This plate is the lowest layer of a small quadcopter's body and the lower half of the clamp on its two arms. Measured from the centre of the flight boards, nose toward −y, the arms are drawn down on it by 9.9 mm sleeves with 12.5 mm flanges at (±24, 0), each preloaded to 1.9 kN, with optional M3 lock screws at (±14.5, 0); M2 standoffs stand at (±10.2, −37), and a camera housing 26 mm wide with a half-round front rests on it as far as y −69.5. Board screws from below seat here on squares of 20 mm (M3) and 25.5 mm (M2), but those on the 30.5 mm square (M3, heads 5.7 mm) must pass through to the plate above, and a central slot of 18 × 4.4 mm, long in x, stays open. Chafed leads may touch the plate, so it must not conduct; 500 are needed a year.

The plate has to spread two clamp forces, carry the nose and let one set of screw heads through. I mill it flat from 2 mm glass-cloth phenolic laminate, which insulates.

Holes of 10 mm take the sleeves with 0.1 mm of play, so the sleeves locate the arms. The plate reaches 8.5 mm outward from each hole's centre, which supports the whole 12.5 mm flange.

The 25.5 and 30.5 mm patterns lie only 3.5 mm apart along the diagonal. A head hole and a screw hole there would run into each other, so I join them on purpose: a 6 mm notch for the large head, with a 2.4 mm slot running inward for the M2 screw.

The nose is 26 mm wide with a 13 mm end radius, to match the housing. Two windows lighten it, one on each side of the standoffs. At the rear the plate stops at y 15.5, just behind the board screws, since nothing stands on it further back.

CAD program (FreeCAD, mm):

```python
"""Bottom plate."""

import FreeCAD as App
import Part
from FreeCAD import Vector
from math import hypot, sin, tan

PLATE_T = 2
M2_CLEAR = 2.2
M3_CLEAR = 3.2
STACK_PATTERNS = ((20, M3_CLEAR), (25.5, M2_CLEAR), (30.5, M3_CLEAR))  # flight controller squares and their holes
BOLT_X = 24
LOCK_X = 14.5  # spare M3 holes; they go on through arm and middle plate
SLOT_L, SLOT_W = 18, 4.4
FRONT_POST = (10.2, -37)
CLAMP_R = 10.7
NOSE_W, NOSE_Y = 26, -69.5
BOTTOM_EDGE = [(0, NOSE_Y, 0), (NOSE_W / 2, NOSE_Y, NOSE_W / 2), (NOSE_W / 2, -CLAMP_R, 8.5), (32.5, -CLAMP_R, CLAMP_R), (32.5, 8.3, 8.3),
               (15.5, 8.3, 2), (15.5, 15.5, 0), (8, 15.5, 3), (6, 7, 2), (0, 7, 0)]
HEAD_WAY_D, SHANK_WAY_W = 6, 2.4  # the heads of the 30.5 stack screws pass it and seat under the middle plate
NOSE_WINDOW = [(0, -64, 0), (8.5, -64, 7.5), (8.5, -43, 3), (5, -39.5, 2), (0, -39.5, 0)]
NECK_WINDOW = [(0, -33, 0), (7, -33, 5.5), (7, -21, 2.5), (0, -18.5, 6)]
NUT_HOLE_D = 10


def outline(corners):
    """A face through corners (x, y, radius), each rounded by its radius."""
    points = [Vector(x, y, 0) for x, y, _ in corners]
    rounds = []
    for before, here, after, (_, _, r) in zip(points[-1:] + points, points, points[1:] + points[:1], corners):
        a, b = (before - here).normalize(), (after - here).normalize()
        half = a.getAngle(b) / 2
        middle = here + (a + b).normalize() * (r / sin(half) - r)
        rounds.append((here + a * (r / tan(half)), middle, here + b * (r / tan(half)), r))
    edges = []
    for (start, middle, end, r), following in zip(rounds, rounds[1:] + rounds[:1]):
        if r:
            edges.append(Part.Arc(start, middle, end).toShape())
        if (following[0] - end).Length > 1e-6:
            edges.append(Part.LineSegment(end, following[0]).toShape())
    return Part.Face(Part.Wire(edges))


def flipped(corners):
    return [(-x, y, r) for x, y, r in corners]


def symmetric(half):
    """The whole face of a half outline that starts and ends on the centre line."""
    whole = half + flipped(half[-2:0:-1])
    return outline([c for c in whole if c[0] or c[2]])


def pair(x, y):
    return [(x, y), (-x, y)]


def hole(x, y, d):
    return Part.makeCylinder(d / 2, PLATE_T, Vector(x, y, 0))


up = Vector(0, 0, PLATE_T)
plate = symmetric(BOTTOM_EDGE).extrude(up)
cuts = [symmetric(NOSE_WINDOW).extrude(up), symmetric(NECK_WINDOW).extrude(up)]

straight = SLOT_L - SLOT_W
slot = Part.makeBox(straight, SLOT_W, PLATE_T, Vector(-straight / 2, -SLOT_W / 2, 0))
slot = slot.multiFuse([hole(x, y, SLOT_W) for x, y in pair(straight / 2, 0)]).removeSplitter()
cuts.append(slot)

cuts += [hole(x, y, NUT_HOLE_D) for x, y in pair(BOLT_X, 0)]
small, medium, large = (side for side, _ in STACK_PATTERNS)
square = [(x, y) for x in (-small / 2, small / 2) for y in (-small / 2, small / 2)]
cuts += [hole(x, y, M3_CLEAR) for x, y in pair(LOCK_X, 0) + square]

head_x, shank_x = hypot(large, large) / 2, hypot(medium, medium) / 2
shank_way = Part.makeBox(head_x - shank_x, SHANK_WAY_W, PLATE_T, Vector(shank_x, -SHANK_WAY_W / 2, 0))
keyhole = shank_way.multiFuse([hole(head_x, 0, HEAD_WAY_D), hole(shank_x, 0, SHANK_WAY_W)]).removeSplitter()
cuts += [keyhole.rotated(Vector(0, 0, 0), Vector(0, 0, 1), angle) for angle in (45, 135, 225, 315)]

cuts += [hole(x, y, M2_CLEAR) for x, y in pair(*FRONT_POST)]

for tool in cuts:
    plate = plate.cut(tool)

result = plate.removeSplitter()
Part.show(result)
```
